A cotton press chamber with a 3 mm aluminium floor stands on a steel vehicle frame, and four feet carry it. Each foot fills the 15 mm between the floor's underside and a steel lug of 110 x 60 mm. The lug has a 14 mm hole in its middle, through which an M8 cap screw comes from below, with a hardened washer 23 mm across and 4 mm thick under its head, and reaches 11 mm above the lug. The chamber is closed, so nothing can be tightened from inside. On rough ground a foot takes about 2 kN down and 0.5 kN sideways. 80 are made a year.

With no access from above, the foot itself has to hold the thread. It is a block of 5052 aluminium, laser cut from 15 mm plate, so that it can be welded to the floor and sets the height without machining.

An M8 thread goes right through its middle, and the screw uses 11 mm of it. The lug's larger hole lets the welded chamber shift 3 mm each way before the screw is tightened. The washer must not be left out: the screw's 13 mm head would slip through the 14 mm hole.

At 110 x 50 mm the foot is as long as the lug and 5 mm narrower on each side. The long footprint spreads 2 kN over 5,500 mm² of thin floor, about 0.4 MPa. Corners are rounded to 8 mm.

CAD program (CadQuery, mm):

```python
"""Hopper foot."""

import cadquery as cq

PAD = 15
HOPPER_FOOT = (55, 30)

result = (
    cq.Workplane("XY")
    .rect(2 * HOPPER_FOOT[0], 2 * (HOPPER_FOOT[1] - 5))
    .extrude(PAD)
    .edges("|Z")
    .fillet(8)
    .faces(">Z")
    .workplane()
    .hole(8)
)
```
